- Holds an antenna mast square to a spacecraft's side panel.
- Datum: mast axis, on the panel's face.
- Panel: honeycomb sandwich with four M5 inserts on a 40 mm radius, at 45° to the panel's edges.
- Mast: aluminium tube, 40 mm outside, 36 mm inside.
- Two 4 mm coaxial cables come down the tube and go on through the panel at the axis.
- Worst load: 29 N m of bending at the panel during launch, from any side.
- Vacuum, and wide swings of temperature.
- Two needed a year, for a long and a short mast.

A thin tube can't be fixed to a sandwich panel directly, so the foot turns its bending moment into pull on four inserts. The worst direction is along a diagonal, where two screws lie 80 mm apart and one takes all the pull: 29 / 0.080 = 360 N.

The tube stands 55 mm deep in a 40.2 mm bore, which leaves 0.1 mm all round for adhesive. That depth carries the bending as a couple over a long bond. Outside, the socket tapers from 56 mm at the root to 46 mm at its mouth: thick where the moment is greatest, and clear of the screw heads. The flange is 100 mm across and 4 mm thick.

A 5 mm floor stops the tube, and a 20 mm hole in it passes both cables. Everything is round but the screw holes, so I turn it from aluminium 6061-T6 and drill four holes.

The model, in CadQuery:

```python
"""Mast foot."""

import cadquery as cq

BOND = 0.1
CLEAR = {3: 3.4, 4: 4.5, 5: 5.5, 6: 6.6, 8: 9, 10: 11}
MAST_D = 40
MAST_FOOT_BOLT_R = 40
MAST_FLOOR = 5

result = (
    cq.Workplane("XZ")
    .polyline([
        (10, 0),
        (50, 0),
        (50, 4),
        (28, 4),
        (MAST_D / 2 + 3, 60),
        (MAST_D / 2 + BOND, 60),
        (MAST_D / 2 + BOND, MAST_FLOOR),
        (10, MAST_FLOOR),
    ])
    .close()
    .revolve(360, (0, 0, 0), (0, 1, 0))
    .copyWorkplane(cq.Workplane("XY", origin=(0, 0, 4)))
    .polarArray(MAST_FOOT_BOLT_R, 45, 360, 4)
    .hole(CLEAR[5], 4)
)
```
